- Drives one triple roller chain that pulls pallets along.
- Axial positions run outward from the face of the shaft's bearing. The bearing's inner ring is 19.2 across; its outer ring stands still.
- Shaft: 15 diameter, ending at 36.8, with a key 5 × 5 × 28 from 3 to 31.
- Chain: ISO 606 06B-3, pitch 9.525, rollers 6.35, strands 10.24 apart, plates 8.2 high. Its middle strand runs at 23.8.
- The chain's upper edge must be 27 above the shaft's axis. A wear strip lies 27.2 below the axis.
- Torque: 13.5 N m in normal work, 45 if this chain alone jams. Both directions.
- 600 a year; dust.

The height fixes the tooth count. The chain's plates reach 4.1 beyond its pitch line, so the pitch radius must be 22.9, and fifteen teeth give exactly that. Sixteen would put the chain into the strip below.

I turn the blank from C45, with three rows of teeth 5.2 wide, side relief and grooves of 35.4 between them, and then mill all three rows together. An 11 mm hub, 28 across, brings the middle row to the chain's line. Its end face is cut back except for a 19 mm land, so only the bearing's inner ring is touched.

The keyway runs right through. At 45 N m the key's flank sees 6 kN over 2.1 × 23 mm, 124 MPa. An M4 set screw in the hub presses on the key and stops the sprocket from sliding off. The finish is blackening.

CAD program (CadQuery, mm):

```python
"""Drive sprocket."""

import math
import cadquery as cq

CHAIN_PITCH = 9.525
CHAIN_ROLLER = 6.35
STRAND = 10.24
SPROCKET_TEETH, TOOTH_W, TOOTH_RELIEF, SPROCKET_GROOVE, SPROCKET_HUB = 15, 5.2, (4, 1.2), 35.4, 11
SPROCKET_R = CHAIN_PITCH / 2 / math.sin(math.pi / SPROCKET_TEETH)
SHAFT_D = 15
SPROCKET_W = 2 * STRAND + TOOTH_W
KEYS = {12: (4, 4, 1.8), 15: (5, 5, 2.3), 19: (6, 6, 2.8), 25: (8, 7, 3.3)}  # DIN 6885: width, height, depth in the hub


def hub_keyway(bore, end, start=0):
    width, _, depth = KEYS[bore]
    return cq.Workplane("XY", origin=(0, 0, start)).box(bore / 2 + depth, width, end - start, centered=(False, True, False))


SPROCKET_TIP, SPROCKET_HUB_D = SPROCKET_R + 2.2, 28


def sprocket_gaps():
    """Roller seats with straight flanks that open at 56 degrees."""
    seat, opening = CHAIN_ROLLER / 2 + 0.1, math.radians(28)
    foot, reach = (-seat * math.sin(opening), seat * math.cos(opening)), 5
    top = (foot[0] + reach * math.cos(opening), foot[1] + reach * math.sin(opening))
    gap = (
        cq.Workplane("XY")
        .moveTo(foot[0], -foot[1])
        .lineTo(top[0], -top[1])
        .lineTo(*top)
        .lineTo(*foot)
        .threePointArc((-seat, 0), (foot[0], -foot[1]))
        .close()
        .extrude(SPROCKET_HUB + SPROCKET_W)
        .val()
    )
    return cq.Workplane("XY").polarArray(SPROCKET_R, 0, 360, SPROCKET_TEETH).eachpoint(lambda loc: gap.moved(loc))


def sprocket_blank(bore):
    """Hub from z = 0, then three rows of teeth with the side relief and the grooves of ISO 606.."""
    groove, flank, relief, rows = SPROCKET_GROOVE / 2, SPROCKET_TIP - TOOTH_RELIEF[0], TOOTH_RELIEF[1], [SPROCKET_HUB + k * STRAND for k in range(3)]
    teeth = [p for z in rows for p in ((groove, z), (flank, z), (SPROCKET_TIP, z + relief), (SPROCKET_TIP, z + TOOTH_W - relief), (flank, z + TOOTH_W), (groove, z + TOOTH_W))]
    profile = [
        (bore / 2, 0.5),
        (bore / 2 + 0.5, 0),
        (9.5, 0),
        (9.5, 1),
        (SPROCKET_HUB_D / 2, 1),
        (SPROCKET_HUB_D / 2, SPROCKET_HUB),
        *teeth[1:-1],
        (bore / 2, SPROCKET_HUB + SPROCKET_W),
    ]
    return cq.Workplane("XZ").polyline(profile).close().revolve(360, (0, 0, 0), (0, 1, 0))


def make_idler_sprocket():
    return sprocket_blank(SHAFT_D).cut(sprocket_gaps())


def make_drive_sprocket():
    screw_hole = cq.Workplane("YZ", origin=(0, 0, 6)).circle(4 / 2).extrude(SPROCKET_HUB_D)
    return make_idler_sprocket().cut(hub_keyway(SHAFT_D, SPROCKET_HUB + SPROCKET_W)).cut(screw_hole)


result = make_drive_sprocket()
```
